- End member of a lift table's welded frame; one lies across each end.
- Datum: the beam's middle, x along it.
- Two channels, 100 mm high, butt against its inner face, with their webs' outer sides at x = ±572. Top and bottom are to be flush with them.
- On top lie a 6 mm cover and a 20 mm base plate. The cover is held by M6 at x = ±600, the base plate by M8 at x = ±150 and ±540.
- The scissor's lugs sit on one beam's inner face, at about x = ±497.
- Lowered, the beam rests on 40 mm posts at x = ±480. Raised for service, it stands on a prop at x = 548 on one side.
- Load: up to 12 kN down at x = 670, from a leg on the base plate.
- Screws are driven from above, with nothing reachable beneath. 240 a year.

With the table down, the load overhangs its rest post by 190 mm, which makes 12 kN x 0.19 m = 2.3 kN m. An 80 x 100 x 8 mm box tube has about 62 cm³, so it sees some 37 MPa.

Strength would allow a thinner wall, but the threads would not. At 8 mm an M8 gets a full diameter of thread straight in the tube, and no nut is needed inside. The closed section also resists twist where the lugs pull beside its axis.

The 100 mm height matches the channels, so the cover lies flat. The beam is sawn to 1,280 mm, which leaves 40 mm beyond the outermost screws.

Six holes in the top face are drilled and tapped through a template after welding. The two beams then agree with the base plate whatever the welds have pulled.

The part in CadQuery (millimetres):

```python
"""Table beam."""

import cadquery as cq

BEAM_Y = 1000
BASE_BEAM = (100, 100, 8, 16)
TABLE_BEAM = (80, 100, 8, 16)
TRACK_L = 2 * BEAM_Y - BASE_BEAM[0]
TABLE_X = 640
TABLE_BEAM_Y = (TRACK_L + TABLE_BEAM[0]) / 2
TABLE_SCREWS = (1200, 2 * TABLE_BEAM_Y)
BASE_SCREWS_X = (-540, -150, 150, 540)
BOTH = (-1, 1)

length = 2 * TABLE_X
w, h, wall, r = TABLE_BEAM

bore = (
    cq.Workplane("XY")
    .box(length, w - 2 * wall, h - 2 * wall)
    .edges("|X")
    .fillet(r - wall)
)

result = (
    cq.Workplane("XY")
    .box(length, w, h)
    .edges("|X")
    .fillet(r)
    .cut(bore)
    .faces(">Z")
    .workplane(origin=(0, 0, 0))
    .pushPoints([(x, 0) for x in BASE_SCREWS_X])
    .hole(8, wall + 1)
    .pushPoints([(s * TABLE_SCREWS[0] / 2, 0) for s in BOTH])
    .hole(6, wall + 1)
)
```
